- Closes the outboard side of a wheel with a motor inside, turns with it, and carries the cup of its outer bearing.
- Datum: the rim's seat face for this part, on the wheel's axis.
- Rim: 110 mm bore; eight M4 threads on a 119 mm circle, 8 mm deep, with the magnet ring right behind them. Round the seat is a recess 145 mm across, whose lip stands 8 mm outboard; nothing here may pass it.
- Bearing cup: fixed from outside by four M4 screws on a 54 mm circle. Its flange, 65 mm across, faces outboard 1 mm outside the datum; its 30.95 mm boss comes through the middle.
- Still windings begin 4.5 mm inboard.
- All screws are M4 × 10 with button heads.
- Radial load from the cup: 570 N.
- Sand and stones strike it. 400 a year.

The bearing's load must reach the rim without leaning on the screws. A spigot of 109.95 mm in the 110 mm bore does that, and centres the bearing too. It is 3 mm long, which leaves 1.5 mm to the windings.

Everything here is round, so the cover is turned from 6061, then milled, drilled and anodised. It is 128 mm across and 5 mm thick over the rim, so its face lies 3 mm inside the lip, which meets a kerb first. Inside the spigot it is 4 mm thick, which puts the cup's seat where it is asked for. A 31 mm hole locates the boss.

The eight edge screws sit in notches 9 mm wide and 2 mm deep, open to the rim of the cover so that sand is thrown out. Sunk so, a 10 mm screw takes 7 mm of thread and stops 1 mm short of the magnet ring. The four cup screws have counterbores of the same width and depth.

CAD program (build123d, mm):

```python
"""Outer cover, drawn about the wheel's axis, outboard up; the rim's seat face is at z = 25."""

from build123d import *

OUTER_FLOOR = 25
WEB_R = 55  # bore for the outer cover's spigot
OUTER_COVER_R, OUTER_COVER_T, COVER_SKIN = 64, 5, 4
EDGE_SCREWS, EDGE_SCREW_R, NOTCH_W = 8, 59.5, 9
CUP_SCREWS, CUP_SCREW_R, CUP_SCREW_ANGLE = 4, 27, 12
HEAD_SINK, SPIGOT = 2, 3
BOSS_R = 15.5
PILOT_PLAY = 0.05  # on the diameter of spigots
CLEAR = {3: 3.4, 4: 4.5, 5: 5.5, 6: 6.6}


def outline(corners, plane=Plane.XY):
    """A sketch through corners; a third number rounds that corner or, if negative, chamfers it."""
    with BuildSketch(plane) as sketch:
        Polygon(*[c[:2] for c in corners], align=None)
        for x, y, size in (c for c in corners if len(c) == 3):
            corner = sketch.vertices().sort_by_distance((x, y, 0))[0]
            fillet(corner, size) if size > 0 else chamfer(corner, -size)
    return sketch.sketch


def turned(corners):
    return outline(corners, Plane.XZ)


COVER_FACE = OUTER_FLOOR + OUTER_COVER_T
CUP_FACE = COVER_FACE - COVER_SKIN


def outer_cover_blank():
    spigot, end = WEB_R - PILOT_PLAY / 2, OUTER_FLOOR - SPIGOT
    with BuildPart() as cover:
        revolve(turned([(BOSS_R, COVER_FACE), (OUTER_COVER_R, COVER_FACE, 1), (OUTER_COVER_R, OUTER_FLOOR), (spigot, OUTER_FLOOR), (spigot, end, -0.5), (WEB_R - 4, end), (WEB_R - 4, CUP_FACE, 1), (BOSS_R, CUP_FACE, -0.5)]), Axis.Z)
    return cover.part


with BuildPart() as cover:
    add(outer_cover_blank())
    with BuildSketch(Plane.XY.offset(COVER_FACE)):  # the heads of the edge screws lie in notches
        with PolarLocations(EDGE_SCREW_R + NOTCH_W / 2, EDGE_SCREWS):
            SlotCenterToCenter(NOTCH_W, NOTCH_W)
    extrude(amount=-HEAD_SINK, mode=Mode.SUBTRACT)
    with Locations(Plane.XY.offset(COVER_FACE)):
        with PolarLocations(EDGE_SCREW_R, EDGE_SCREWS):
            Hole(CLEAR[4] / 2)
        with PolarLocations(CUP_SCREW_R, CUP_SCREWS, start_angle=CUP_SCREW_ANGLE):
            CounterBoreHole(CLEAR[4] / 2, NOTCH_W / 2, HEAD_SINK)

result = cover.part
```
